This panel fills one bay of the fence round a robot cell, between two 80 mm square steel posts that stand 1,120 mm apart between centres and 1,000 mm high. Operators must see the robot through it, nobody may climb or reach through to the arm, which the control keeps 460 mm away, and the gap under the panel, here 100 mm, may be up to 180 mm for sweeping. The fence stands indoors among metal dust, and 120 panels are needed a year.

The clear width between the posts is 1,120 − 80 = 1,040 mm, and the panel fills it, so it can be welded straight to them without a frame. It is laser-cut from 2 mm DC01 sheet in one piece. Its 1,711 mm height leaves 189 mm of a 1,900 mm post for the gap below and the post's top.

The openings are 95 x 29 mm with 5 mm webs, and the panel is about 79% open, so the view is good. Alternate rows are shifted by half an opening, like bricks, so no upright web runs the full height. An 8 mm rim closes the edge for welding.

Reaching through is a shortfall. For a slot 29 mm high and longer than 65 mm, ISO 13857 asks for 850 mm to the danger, and there are 460. Slots of 65 mm or less would need only 200 mm, at the price of more cutting, but the 100 mm gap under the panel asks for 850 mm too. So the robot's zone must be narrowed by 850 − 460 = 390 mm on this side, whatever the slots.

A person must not climb or reach over either. Posts of 1,000 mm are too low to stop that: they would carry at most 26 rows, which end at 995 mm. So the panel has 50 rows, which makes it 1,711 mm high with its top at 1,811 mm. Over a fence of 1,800 mm ISO 13857 asks for up to 800 mm to the danger, which the zone gives once it is narrowed to 850 mm away. The posts must grow from 1,000 to 1,900 mm to carry the panel; this is asked of their designer, with feet and anchors to suit. The model below shows neither the posts nor the robot's zone.

The part in build123d (millimetres):

```python
"""Front mesh."""

from build123d import *

POST = 80
FENCE_FRONT_Y = -2040
FENCE_NEAR_Y = 920
MESH_T = 2
MESH_ROWS = 50  # the top stands 1811 above the floor, against climbing and reaching over
BRICK = (100, 34)
MESH_WEB = 5
MESH_RIM = 8
Z = Vector(0, 0, 1)
CUT = Mode.SUBTRACT


def outline(points, radius=0, holes=()):
    """A polygon with rounded corners and (diameter, points) holes."""
    area = sum(a[0] * b[1] - a[1] * b[0] for a, b in zip(points, [*points[1:], points[0]]))
    with BuildSketch() as sketch:
        Polygon(*(points if area > 0 else points[::-1]), align=None)
        if radius:
            fillet(sketch.vertices(), radius)
        for d, spots in holes:
            with Locations(*spots):
                Circle(d / 2, mode=CUT)
    return sketch.sketch


def oblong(x, y, radius=0, holes=()):
    return outline([(x[0], y[0]), (x[1], y[0]), (x[1], y[1]), (x[0], y[1])], radius, holes)


def both(half):
    return -half, half


def plate(sketch, thickness):
    with BuildPart() as part:
        extrude(sketch, thickness, dir=Z)
    return part.part


centres = -FENCE_FRONT_Y - FENCE_NEAR_Y

half, (long, high), holes = (centres - POST) / 2, BRICK, []
for row in range(MESH_ROWS):
    y = MESH_RIM + row * high
    for k in range(-10, 10):
        x0, x1 = max((k + row % 2 / 2) * long + MESH_WEB / 2, MESH_RIM - half), min((k + 1 + row % 2 / 2) * long - MESH_WEB / 2, half - MESH_RIM)
        if x1 - x0 > 8:
            holes.append(Wire.make_polygon([(x0, y), (x1, y), (x1, y + high - MESH_WEB), (x0, y + high - MESH_WEB)]))

result = plate(Face(oblong(both(half), (0, MESH_ROWS * high - MESH_WEB + 2 * MESH_RIM)).face().outer_wire(), holes), MESH_T)
```
